- Carries torque from a worm wheel to two spur wheels in a tilt drive. There are two drives per machine, so 12 shafts a year.
- Positions run from the outer end of the spur mesh:
  - 0 to 44 mm: both spur wheels, module 4, 30 teeth, profile shift −0.3, centres 90 mm from this axis. The room round this shaft is 80 mm across.
  - 50 to 76 mm: tapered roller bearing, bore 50 mm.
  - 76 to 148 mm: worm wheel's hub, with a splined bore of module 1.5 and 30 teeth.
  - 148 to 167 mm: tapered roller bearing, bore 40 mm.
- The shaft is pressed in from the spur end, through the large bearing and then the hub.
- Torque: 38 N·m at the servo × 20 × 0.75 = 570 N·m, both ways. For short times the servo's peak of 95 N·m makes it 1,425 N·m. One spur wheel may take all of it.
- Up to 100 rpm, in gear oil.

A 90 mm centre distance with 30-tooth wheels of module 4 leaves 15 teeth for this shaft. Their root diameter is 52.4 mm, beside a 50 mm bearing seat. A separate gear would leave room for only a thin, keyed shaft end inside it, so teeth and shaft are one piece.

The tooth force is 570 N·m / 0.030 m = 19 kN, and 47.5 kN at the servo's peak. The shaft is therefore turned and hobbed from 20MnCr5, case-hardened and ground. A profile shift of +0.3 keeps 15 teeth from being undercut, and cancels the wheels' −0.3, so the centres stay at 90 mm.

The spline's tips measure 48 mm and pass through the 50 mm bearing. It is 51.5 mm long: 570,000 / (22.5 × 30 × 2.4 × 51.5) = 7 MPa on the flanks, if all teeth share, and 17 MPa at the peak.

Before the spline, a 40.5 mm neck lies just under its roots, so the hob can run out. Torsion alone puts 44 MPa on the neck, and 109 MPa at the peak. The tooth force bends it more, as it acts 52 mm before the neck's shoulder: at the peak, 47.5 kN / cos 20° × 52 mm = 2,630 N·m at most, or 403 MPa (161 MPa at 570 N·m). With the torsion that makes 445 MPa, under the core's yield point of about 550 MPa. A 1.5 mm radius eases the shoulder, which still about doubles the bending there. As the shaft turns, that bending reverses: 320 MPa at 570 N·m is within the core's endurance limit of about 400 MPa, but 800 MPa at the peak is not. So the neck bears only a limited number of peaks; how many, and how many the drive will see, is still to be worked out.

The part in build123d (millimetres):

```python
"""Middle shaft, along z. The outer end of the spur mesh, the brief's 0, is z = 36 here."""

import math
from itertools import product as each
from build123d import *

def size(span):
    return span[1] - span[0]


def row(count, pitch, middle=0):
    return [middle + (k - (count - 1) / 2) * pitch for k in range(count)]


PRESS = 0.02
TOOTH_THINNING = 0.03  # of the module, on each gear
HUB_ROOT = 1.5
SPLIT_MODULE = 4
SPLIT_TEETH = (15, 30)
SPLIT_SHIFTS = (0.3, -0.3)
SPLIT_Z = (36, 80)
WORM_HUB_Z = (112, 184)
WHEEL_SPLINE = (1.5, 30)
WHEEL_SPLINE_Z = (WORM_HUB_Z[0] + 20, WORM_HUB_Z[1] - 0.5)
TAPER_BEARINGS = {"32008": (40, 68, 19, 14.5), "33110": (50, 85, 26, 20), "33210": (50, 90, 32, 24.5)}  # bore, outside, width, the cup's width; static ratings 71, 122 and 160 kN
SMALL_ROLLER, MIDDLE_ROLLER, LARGE_ROLLER = TAPER_BEARINGS.values()
ADD = Mode.ADD
CUT = Mode.SUBTRACT
SIDES = (-1, 1)


def polar(radius, angle, about=(0, 0)):
    return (about[0] + radius * math.cos(math.radians(angle)), about[1] + radius * math.sin(math.radians(angle)))


def sketch_of(corners):
    """A face through corners (u, v) or (u, v, radius)."""
    points, ends, edges = [Vector(*c[:2]) for c in corners], [], []
    for k, (p, corner) in enumerate(zip(points, corners)):
        r = corner[2] if len(corner) > 2 else 0
        back, on = (points[k - 1] - p).normalized(), (points[(k + 1) % len(points)] - p).normalized()
        half = math.radians(back.get_angle(on)) / 2
        ends.append((p + back * (r / math.tan(half)), p + on * (r / math.tan(half))))
        if r:
            edges.append(Edge.make_three_point_arc(ends[-1][0], p + (back + on).normalized() * (r / math.sin(half) - r), ends[-1][1]))
    edges += [Edge.make_line(ends[k - 1][1], ends[k][0]) for k in range(len(ends)) if (ends[k - 1][1] - ends[k][0]).length > 1e-6]
    face = Face(Wire(edges))
    return face if face.normal_at().Z > 0 else -face


def turned(profile, mode=ADD):
    """A profile of (radius, z), revolved about z."""
    revolve(Plane.XZ * sketch_of(profile), Axis.Z, mode=mode)


def eased(corners, by):
    """An anticlockwise outline with its outside corners chamfered, as far as their sides leave room."""
    points, out = [Vector(*c) for c in corners], []
    for k, p in enumerate(points):
        back, on = points[k - 1] - p, points[(k + 1) % len(points)] - p
        leg = min(by, 0.4 * back.length, 0.4 * on.length)
        out += [p + back.normalized() * leg, p + on.normalized() * leg] if leg >= 0.2 and p.X > 0 and on.cross(back).Z > 0 else [p]
    return [(p.X, p.Y) for p in out]


def steps_of(start, steps):
    return [p for (d, z), z0 in zip(steps, [start, *(z for _, z in steps)]) if z != z0 for p in ((d / 2, z0), (d / 2, z))]


def stepped(start, steps, hole=0, mode=ADD, lead=0):
    """A shaft along z from start, through steps of (diameter, to z). hole: a diameter, or steps too. lead: the chamfer of its edges."""
    inside = hole if isinstance(hole, list) else [(hole, steps[-1][1])]
    turned(eased(steps_of(start, steps) + steps_of(start, inside)[::-1], lead), mode)


def roots(piece, radius, *shoulders):
    """Rounds the foot of each shoulder (diameter, z)."""
    rims = piece.edges().filter_by(GeomType.CIRCLE)
    fillet([rim for rim, (d, z) in each(rims, shoulders) if abs(2 * rim.radius - d) + (rim.arc_center - (0, 0, z)).length < 0.001], radius)


def teeth(module, count, span, only=None, turn=0, mode=ADD, tight=False, shift=0):
    """Spur teeth of 20 degrees about z, the first at turn from +x. only: (teeth, inner radius) of a sector. shift: of the profile, in modules. Cut, they are a spline's bore; a tight one has no play on its shaft."""
    pitch, angle = module * count / 2, math.radians(20)
    base, root, tip = pitch * math.cos(angle), pitch - (1.25 - shift) * module, pitch + (1 + shift) * module
    thinned = TOOTH_THINNING * (mode == ADD or tight)
    if mode == CUT:
        root, tip = pitch - 0.6 * module, pitch + 1.1 * module

    def flank(r, side, at):
        a = math.acos(min(base / r, 1))
        return Vector(*polar(r, at + side * math.degrees((math.pi / 2 + 2 * shift * math.tan(angle) - thinned) / count + math.tan(angle) - angle - math.tan(a) + a)))

    def fillet_at(slope, side, at):
        """What the hob's rounded tip leaves in the root."""
        corner, deep, slope = 0.2 * module, (1.05 - shift) * module, math.radians(slope)
        off = (math.pi / 4 + thinned / 2) * module - (deep + shift * module) * math.tan(angle) - corner / math.cos(angle)
        u, v = deep * math.tan(slope) + corner * math.sin(slope), pitch - deep - corner * math.cos(slope)
        return Vector(*polar(math.hypot(u, v), at + side * math.degrees(math.pi / count - math.atan2(u, v) - (off - deep * math.tan(slope)) / pitch)))

    def foot(side, at):
        return fillet_at(0, side, at) if mode == ADD else flank(root, side, at)

    low, edges = max(base, fillet_at(70, 1, 0).length if mode == ADD else root), []
    places = row(only[0], 360 / count) if only else [turn + 360 * k / count for k in range(count)]
    for at in places:
        for side in SIDES:
            edges.append(Edge.make_spline([flank(low + (tip - low) * f, side, at) for f in (0, 0.1, 0.3, 0.6, 1)]))
            if low > root:
                edges.append(Edge.make_spline([foot(side, at), *(fillet_at(slope, side, at) for slope in (30, 55) if mode == ADD), flank(low, side, at)]))
        edges.append(Edge.make_three_point_arc(flank(tip, -1, at), polar(tip, at), flank(tip, 1, at)))
        if not only or at != places[-1]:
            edges.append(Edge.make_three_point_arc(foot(1, at), polar(root, at + 180 / count), foot(-1, at + 360 / count)))
    if only:
        first, last = foot(-1, places[0]), foot(1, places[-1])
        ends = [p * (only[1] / root) for p in (first, last)]
        edges += [Edge.make_line(first, ends[0]), Edge.make_three_point_arc(ends[0], (only[1], 0), ends[1]), Edge.make_line(ends[1], last)]
    extrude(Plane.XY.offset(span[0]) * Face(Wire(edges)), amount=size(span), dir=(0, 0, 1), mode=mode)


seat, neck = MIDDLE_ROLLER[0] + PRESS, SMALL_ROLLER[0] + 0.5  # the spline's hob runs out over the neck
with BuildPart() as shaft:
    teeth(SPLIT_MODULE, SPLIT_TEETH[0], SPLIT_Z, shift=SPLIT_SHIFTS[0])
    stepped(SPLIT_Z[0], [(52, WORM_HUB_Z[0] - MIDDLE_ROLLER[2]), (seat, WORM_HUB_Z[0] - 2), (neck, WHEEL_SPLINE_Z[1] - 1), (SMALL_ROLLER[0] + PRESS, WORM_HUB_Z[1] + SMALL_ROLLER[2])], lead=0.8)
    roots(shaft, HUB_ROOT, (neck, WORM_HUB_Z[0] - 2))
    teeth(*WHEEL_SPLINE, WHEEL_SPLINE_Z)

result = shaft.part
```
